A small delivery vehicle has free-running front wheels. This part carries one wheel's bearings on the steered knuckle. Distances run along the axle from the wheel's middle.

- Knuckle: face 24 mm inboard, with a 20 mm bore 22 mm deep. An M5 set screw with a 3.5 mm dog point enters the bore 11 mm below the face and ends 8.5 mm from the axis.
- Bearings: two 6004 (20 × 42 × 12 mm), from 20 to 8 mm inboard and from 8 to 20 mm outboard, with a spacer between.
- Clamping: a 5 mm washer with a 12.5 mm bore, then an M12 lock nut 14.4 mm high.
- A dust cap leaves room to 44 mm outboard.
- Loads: 380 N upright at rest, with a 1,000 N side knock at the tread, 135 mm from the axis.
- The part must stay in the knuckle at any angle of fitting.
- Wet, salted roads. 80 a year.

The side knock governs: 1,000 N × 135 mm is 135 N m, and the wheel's load adds 13 N m at the retaining groove. The groove's floor is 17 mm across, so the full moment there gives 148 N m / 482 mm³ = 307 MPa. Mild steel yields at 235 MPa, so I use 42CrMo4, turned and zinc plated.

The root is 20.05 mm, a press fit in the 20 mm bore. A groove 4 mm wide runs all round it, so the set screw finds it however the axle is turned. A 27 mm collar, 4 mm thick, seats on the knuckle and stops the inner bearing.

The bearing seat is 19.986 mm, so the rings slide on. It ends 2 mm short of the outer bearing's face, so the washer clamps the bearings and not the shaft. The M12 end reaches 42 mm, past the nut and inside the cap.

The part in FreeCAD (millimetres):

```python
"""Stub axle. Along z, with z = 0 in the middle of the wheel. A set screw in its groove keeps it in, however it is turned"""

import FreeCAD as App
import Part
from FreeCAD import Vector

SIDES = (1, -1)
TRACK = 464
WHEEL_X = TRACK / 2
AXLE_D = 20
BEARING_SPAN = 40
STUB_COLLAR = 4
STUB_ROOT = 21
AXLE_END = 42
KINGPIN_X = 165
STUB_SCREW_X = 32
STUB_GROOVE = (17, 4)
STUB_GROOVE_Z = KINGPIN_X + STUB_SCREW_X - WHEEL_X


def turned(profile):
    """Revolves a profile of radius and z."""
    points = [Vector(x, 0, z) for x, z in profile]
    face = Part.Face(Part.makePolygon(points + points[:1]))
    return face.revolve(Vector(0, 0, 0), Vector(0, 0, 1), 360)


seat, root = BEARING_SPAN / 2, BEARING_SPAN / 2 + STUB_COLLAR
r, tight = AXLE_D / 2 - 0.007, AXLE_D / 2 + 0.025  # g6 under the bearings, a press fit in the knuckle
floor, (near, far) = STUB_GROOVE[0] / 2, (STUB_GROOVE_Z - s * STUB_GROOVE[1] / 2 for s in SIDES)
part = turned([(0, -root - STUB_ROOT), (tight - 1, -root - STUB_ROOT), (tight, 1 - root - STUB_ROOT), (tight, near), (floor, near), (floor, far), (tight, far), (tight, -root), (13.5, -root),
               (13.5, -seat), (r, -seat), (r, seat - 3), (r - 1, seat - 2), (6, seat - 2), (6, AXLE_END - 1.2), (4.8, AXLE_END), (0, AXLE_END)])

result = part
Part.show(result)
```
